Where a robot's cable bundle, 23 mm across, leaves the back of its base, it has to turn from level to straight up into a riser tube. The upright steel plate that it comes through has a 30 mm hole and four M4 threads at 27 mm to each side and 14 mm above and below the hole's centre; the tube, 28 mm outside and 24 mm bore, stands with its axis 30 mm behind the plate's face and its lower end 32 mm above that centre. The cables must not touch the steel edge, the spot is indoors but open to knocks, and the need is 300 a year.

This is a hollow quarter bend with a flange, loaded only by cables and the odd knock. Printing it in PA12 avoids a mould with a curved core at 300 a year.

The tube's place sets the bend at 30 mm radius. The bore is 26 mm, smaller than the plate's 30 mm hole, so the cables, which run level here, ride on plastic and not on the steel edge. The outside is 44 mm, which gives a 9 mm wall that takes knocks.

The tube enters a socket 28.3 mm wide and 12 deep and rests on the shoulder below it, where it is glued. The socket's top edge is rounded by 6 mm, as it is the part that a hand or a plug meets first.

The flange is 66 x 46 mm and 5.5 thick. Its four holes lie 30.4 mm from the centre, so that a 9 mm washer under each screw clears the 44 mm bend by about 4 mm.

The part in build123d (millimetres):

```python
"""Outlet elbow. Its flange lies on x = 0; the socket looks up."""

from build123d import *

UP, DOWN = (Align.CENTER, Align.CENTER, Align.MIN), (Align.CENTER, Align.CENTER, Align.MAX)
CLEAR = {3: 3.4, 4: 4.5, 5: 5.5, 6: 6.6, 8: 9}
LEAD_IN = 0.5  # chamfer at every seat and spigot
REAR_T = 4
BASE_REAR = 106
OUTLET_Z, OUTLET_FLANGE = 178, (66, 46, 5.5)
OUTLET_SCREWS = [(side * 27, OUTLET_Z + up * 14) for side in (1, -1) for up in (1, -1)]
PIPE_D = 28
PIPE_BORE = 24
PIPE_X = 140
SOCKET_IN = 12
SOCKET_PLAY = 0.3
OUTLET_D, OUTLET_SOCKET_D, OUTLET_TOP, OUTLET_ROUND = 44, 46, 222, 6


def at(points, z=0, side=1):
    """Places on a face at height z that looks up (side 1) or down (-1)."""
    return [Location((x, y, z), (0 if side > 0 else 180, 0, 0)) for x, y in points]


def bore(places, diameter, depth):
    with Locations(*places):
        Cylinder(diameter / 2, depth, align=DOWN, mode=Mode.SUBTRACT)


def seat(places, diameter, depth):
    """A bore with a lead-in."""
    bore(places, diameter, depth)
    with Locations(*places):
        Cone(diameter / 2, diameter / 2 + LEAD_IN, LEAD_IN, align=DOWN, mode=Mode.SUBTRACT)


def holes(points, diameter):
    with Locations(*points):
        Circle(diameter / 2, mode=Mode.SUBTRACT)


OUTLET_BEND = PIPE_X - BASE_REAR - REAR_T

top = OUTLET_TOP - OUTLET_Z
bend = Axis((0, 0, OUTLET_BEND), (0, -1, 0))
with BuildPart() as elbow:
    with BuildSketch(Plane.YZ):
        Circle(OUTLET_D / 2)
    revolve(axis=bend, revolution_arc=90)
    with Locations((OUTLET_BEND, 0, OUTLET_BEND)):
        Cylinder(OUTLET_SOCKET_D / 2, top - OUTLET_BEND, align=UP)
    fillet(elbow.edges().filter_by(GeomType.CIRCLE).group_by(Axis.Z)[-1], OUTLET_ROUND)
    with BuildSketch(Plane.YZ):
        RectangleRounded(*OUTLET_FLANGE[:2], 6)
        holes([(y, z - OUTLET_Z) for y, z in OUTLET_SCREWS], CLEAR[4])
    extrude(amount=OUTLET_FLANGE[2])
    with BuildSketch(Plane.YZ):
        Circle(PIPE_BORE / 2 + 1)
    revolve(axis=bend, revolution_arc=90, mode=Mode.SUBTRACT)
    bore(at([(OUTLET_BEND, 0)], top), PIPE_BORE + 2, top - OUTLET_BEND)
    seat(at([(OUTLET_BEND, 0)], top), PIPE_D + SOCKET_PLAY, SOCKET_IN)

result = elbow.part
```
